Design the outer half of a belt-drive housing that is open at the bottom and under 2,500 Pa of suction. The datum is midway between the axles, on the joint plane: X along the belt, Y up, Z outward. The belt is 16 mm wide and runs at radius 19 mm round axles at X = ±35; its 1.2 mm teeth mustn't jump at the driven end, X = +35. There the pulley's hub ends at Z = 9.5 and must not creep off its 6 mm shaft. At X = -35 a 4 mm pin, ending at Z = 15, slides 0.7 mm each way and presses up with 10 N; a yoke arm 8 mm high reaches Z = 11.7 and, in mid-travel, runs from X = -36.5 to -13.5. An 8 mm spring lies along X from there to X = 1.5. The inner half has a tongue 1.5 mm high, its outside at radius 21.45 mm round the axles, and takes 2.9 mm screws at (10, ±6). A gasket lies at Y = -12; chassis bosses for the same screws stand at (±41, 3, 23). 40,000 a year.

The cover closes a chamber, guides a slide and holds a belt in mesh. Injection moulded ABS puts all of that in one piece, with one slide, for the lug holes; the open bottom draws along Z with the rest. Suction on about 3,750 mm² of side wall is only 9 N, so 2 mm walls are enough.

Three ribs stand 0.7 to 0.8 mm outside the belt round the driven pulley. That is less than the tooth height, so a slack belt can't jump. A ring ends 0.4 mm from the pulley's hub: it runs clear, but stops the pulley from creeping off.

The pin's slot and the arm's channel are moulded into the wall. A rebate laps over the tongue of the other half, and a foot widens the bottom edge for the gasket. Two deep wells bring the screw heads down to 2 mm from the joint, so short screws do.

CAD program (CadQuery, mm):

```python
"""Track cover."""

import math
import cadquery as cq

WALL, DRAFT, RIB_DRAFT = 2, 1, 0.6
CLEAR = 3.3
WELL, WELL_BORE = 9.8, 6.4  # takes a 2.9 screw's head
LEAD_IN = 0.4  # chamfer at the mouth of the pin's slot
LIP = 0.95
LIP_H = 1.5
RIB = 1.4
WHEELBASE = 70
HUB_END = 9.5
AXLE_D = 4
AXLE_L = 30
TAKE_UP = 0.7
YOKE_W = 8
YOKE_ARM = 2.1
YOKE_L = 21.5
BELT_SPRING = dict(outer=8, wire=1, active_coils=7, free_length=23, fitted_length=15)  # 29 N, half of it in each run of the belt
GUARD_R, GUARD_ANGLES = 19.7, (0, 45, 90)  # ribs nearer to the belt than its teeth are high
CASE_R, CASE_W, CASE_FOOT, FOOT_OUT = 22.5, 12.5, -12, 1
CASE_SCREWS = [(10, -6), (10, 6)]
LUG_W = 8
OUTER_LUG = (41, 3, 23, 3)
SHAFT_D = 6


def at(z):
    return cq.Workplane("XY", origin=(0, 0, z))


def polar(radius, angles):
    return [(radius * math.cos(math.radians(a)), radius * math.sin(math.radians(a))) for a in angles]


def rise(run, angle):
    return run * math.tan(math.radians(angle))


def peg(spots, d, z0, z1, draft=DRAFT):
    """Round bosses from their root at z0 to their tip at z1, d across at the tip."""
    height = abs(z1 - z0)
    cone = cq.Solid.makeCone(
        d / 2 + rise(height, draft), d / 2, height, cq.Vector(0, 0, 0), cq.Vector(0, 0, 1 if z1 > z0 else -1)
    )
    return at(z0).pushPoints(spots).eachpoint(lambda loc: cone.moved(loc), useLocalCoordinates=True)


DRIVE, IDLER = [(WHEELBASE / 2, 0)], [(-WHEELBASE / 2, 0)]
YOKE_IN, YOKE_BACK = HUB_END + 0.1, YOKE_L - WHEELBASE / 2
SPRING_END = YOKE_BACK + BELT_SPRING["fitted_length"]


def arch(r, bottom=CASE_FOOT):
    """The outline of a track's housing, r round the axles and open at the bottom."""
    x, mid = WHEELBASE / 2, r * math.sqrt(0.5)
    return (
        at(0)
        .moveTo(-x - r, bottom)
        .lineTo(x + r, bottom)
        .lineTo(x + r, 0)
        .threePointArc((x + mid, mid), (x, r))
        .lineTo(-x, r)
        .threePointArc((-x - mid, mid), (-x - r, 0))
        .close()
    )


def yoke_way(z0, z1, more=0):
    """The channel in which an arm of the idler's yoke slides."""
    start, end = -WHEELBASE / 2 - AXLE_D / 2 - TAKE_UP - 0.5, YOKE_BACK + TAKE_UP + 0.5
    return (
        at(z0)
        .center((start + end) / 2, 0)
        .rect(end - start + 2 * more, YOKE_W + 0.4 + 2 * more)
        .extrude(z1 - z0)
        .edges("|Z")
        .fillet(0.3 + more)
    )


def pin_way(z0, z1, more=0, draft=0):
    """The slot in which an end of the idler's pin slides."""
    width = AXLE_D + 0.1 + 2 * more
    return at(z0).pushPoints(IDLER).slot2D(2 * TAKE_UP - 0.1 + width, width).extrude(z1 - z0, taper=draft)


x, seat, z, thick = OUTER_LUG
channel = YOKE_IN + YOKE_ARM + 0.2
floor = CASE_W - WALL

lugs = (
    at(CASE_W - 1)
    .pushPoints([(way * x, seat + thick / 2) for way in (-1, 1)])
    .rect(LUG_W, thick + 0.1)
    .extrude(z + LUG_W / 2 - (CASE_W - 1), taper=RIB_DRAFT)
    .faces(">Z")
    .edges("|Y")
    .fillet(LUG_W / 2 - 0.5)
)
lug_holes = (
    cq.Workplane("XZ", origin=(0, seat, z))
    .pushPoints([(-x, 0), (x, 0)])
    .circle(CLEAR / 2)
    .extrude(2 * thick, both=True)
)
lugs = lugs.cut(lug_holes)

# tray, foot, lugs, the belt's guards and the idler's slide
foot = (
    at(0)
    .center(0, CASE_FOOT + WALL / 2)
    .rect(WHEELBASE + 2 * (CASE_R + FOOT_OUT), WALL)
    .extrude(CASE_W + FOOT_OUT, taper=RIB_DRAFT)
)
case_room = arch(CASE_R - WALL, CASE_FOOT - 2).extrude(floor, taper=DRAFT)
guards = peg([(WHEELBASE / 2 + gx, gy) for gx, gy in polar(GUARD_R + 1.1, GUARD_ANGLES)], 2, floor, WALL, RIB_DRAFT)
cover = (
    arch(CASE_R)
    .extrude(CASE_W, taper=DRAFT)
    .union(foot)
    .cut(case_room)
    .union(lugs)
    .union(guards)
    .union(yoke_way(CASE_W, channel + 1.6, 1.6))
    .union(pin_way(CASE_W, AXLE_L / 2 + 1.8, 1.7, DRAFT))
    .cut(yoke_way(floor, channel))
    .cut(pin_way(channel, AXLE_L / 2 + 0.15))
    .cut(pin_way(channel, channel + LEAD_IN, LEAD_IN - 0.05, 45))
)

# rib that keeps the spring on the belt's middle
spring_rib = (
    at(floor)
    .center(SPRING_END - 4.5 - 2, 0)
    .rect(10, RIB)
    .extrude(BELT_SPRING["outer"] / 2 + 0.2 - floor, taper=RIB_DRAFT)
)
case_rebate = arch(CASE_R - WALL + LIP + 0.1, CASE_FOOT - 2).extrude(LIP_H + 0.2)
cover = cover.union(spring_rib).cut(case_rebate)

# screw wells
cover = (
    cover.union(peg(CASE_SCREWS, WELL, floor, 0))
    .cut(peg(CASE_SCREWS, WELL_BORE, CASE_W, WALL))
    .cut(at(0).pushPoints(CASE_SCREWS).circle(CLEAR / 2).extrude(WALL))
)

# ring that keeps the drive pulley on its shaft, and runs clear of it
ring = (
    at(HUB_END + 0.4)
    .center(*DRIVE[0])
    .circle((SHAFT_D + 4) / 2)
    .circle((SHAFT_D + 1) / 2)
    .extrude(floor - HUB_END - 0.4)
)

result = cover.union(ring)
```
